A hand knob on an outdoor repair stand has an open hole in the middle of its face, through which a screw is fitted, and this piece closes it against rain and mud. From the knob's face, the hole is 17 mm in diameter and 6 mm deep, with a 13.4 mm bore beyond; a screw head 10.5 mm across comes to 1.6 mm below the face, on a washer 12 mm across that begins 4.9 mm down. The flat face around the hole is at least 39 mm wide, the piece must go in by hand, stay in when the knob is gripped and come out again for service, and 40,000 a year are needed.

Push in, hold, pull out again: that calls for a rubber plug and no separate fastener. I press it in EPDM, which stands up to weather.

The plug is 17.5 mm across, 3 % over the 17 mm hole, and that squeeze holds it. It is 5.5 mm long, so it does not touch the bottom of the 6 mm seat and the rim can close on the face.

Inside, it is hollow with walls of about 2 mm. This lets it give on the way in, and leaves about 13 mm of room for the 12 mm washer and the screw head.

A 28 mm rim covers the hole's edge. Its top is a shallow dome, 2.5 mm high in the middle and 0.8 mm at the edge, so a palm slides over it. The plug's end is tapered to find the hole.

The model, in FreeCAD:

```python
"""Knob cap."""

from math import radians, sqrt, tan

import FreeCAD as App
import Part
from FreeCAD import Vector

DRAFT = 0.6  # moulded walls
STRETCH = 0.03  # rubber pieces grip by this share of their size
CAP_D = 28
CAP_H = 2.5
CAP_SEAT = 17


def slope(length, angle=DRAFT):
    return length * tan(radians(angle))


r = CAP_SEAT / 2 * (1 + STRETCH)
rise = CAP_H - 0.8
dome_r = ((CAP_D / 2) ** 2 + rise**2) / (2 * rise)  # dome is level at the axis
dome_mid = Vector(CAP_D / 4, 0, CAP_H - dome_r + sqrt(dome_r**2 - (CAP_D / 4) ** 2))

top = Vector(0, 0, CAP_H)
rim = Vector(CAP_D / 2, 0, 0.8)
dome = Part.Arc(top, dome_mid, rim).toShape()
walls = Part.makePolygon([
    rim,
    Vector(CAP_D / 2, 0, 0),
    Vector(r, 0, 0),
    Vector(r - slope(4.5), 0, -4.5),
    Vector(r - 0.6, 0, -5.5),
    Vector(r - 2, 0, -5.5),
    Vector(r - 2.2, 0, 0),
    Vector(0, 0, 0.4),
    top,
])
profile = Part.Face(Part.Wire([dome] + walls.Edges))

result = profile.revolve(Vector(0, 0, 0), Vector(0, 0, 1), 360)
Part.show(result)
```
